This is the piece of a towed landscape rake that combs the ground. It must give way at a buried stone and come back.

- It fixes under a flat steel bar by one M10 bolt, the datum. The flat underside runs from 27 mm ahead of the bolt to 23 mm behind it.
- A pressed steel plate clamps six at a time against the bar. Its flat seats are 26.3 mm wide, and ridges between them keep each piece from swivelling on its bolt.
- The tip must reach 279 mm below that underside.
- Unloaded, nothing may lie more than 225 mm behind the bolt, where the tyres pass when the rake is raised. At work the tyres stay at least 300 mm behind the bolt.
- Neighbours stand at 51.5 mm pitch, and stones of 30 mm must not slip between.
- A stone pushes the tip rearwards with 300 N. No lasting bend is allowed.
- Wear from soil and grit; owners replace them singly.
- 72,000 a year, 24 per rake.

At the bar's rear edge, 300 N acting 276 mm below the strip's middle gives 83 N·m. A flat strip of 26 × 6.35 mm sees 475 MPa there. Structural steel would stay bent, so I use 42CrMo4, quenched and tempered to about 44 HRC.

The strip runs back from the bolt, turns down through one 100 mm inside radius and ends upright, with its rear face 214 mm behind the bolt. The long curve lets the tip give roughly 45 mm at full load. That puts it 214 + 45 = 259 mm behind the bolt, still some 40 mm short of the tyres at work. The 26 mm width leaves gaps of 25.5 mm, and the tip is a full round.

The root extends 22 mm ahead of the centre of its 10.5 mm hole, short of the flat's front limit. At 72,000 a year a die pays: it crops and holes the strip, which is then rolled to its curve and hardened last.

The model, in CadQuery:

```python
"""Tine."""

import cadquery as cq

PLATE = 6.35
M10_HOLE = 10.5
TINE_W, TINE_ROOT, TINE_BACK, TINE_DROP, TINE_R = 26, 22, 208, 279, 100  # from the bolt and the top face; inside radius

# the bent strip, overlong at the tip
strip = (
    cq.Workplane("XZ")
    .moveTo(TINE_ROOT, 0)
    .lineTo(-TINE_BACK + TINE_R, 0)
    .tangentArcPoint((-TINE_BACK - PLATE, -PLATE - TINE_R), relative=False)
    .lineTo(-TINE_BACK - PLATE, -2 * TINE_DROP)
    .lineTo(-TINE_BACK, -2 * TINE_DROP)
    .lineTo(-TINE_BACK, -PLATE - TINE_R)
    .tangentArcPoint((-TINE_BACK + TINE_R, -PLATE), relative=False)
    .lineTo(TINE_ROOT, -PLATE)
    .close()
    .extrude(TINE_W, both=True)
)

# its width and round tip
outline = (
    cq.Workplane("YZ")
    .slot2D(2 * TINE_DROP, TINE_W, 90)
    .extrude(2 * TINE_BACK, both=True)
)

result = (
    strip.intersect(outline)
    .faces(">Z")
    .workplane(origin=(0, 0, 0))
    .hole(M10_HOLE)
)
```
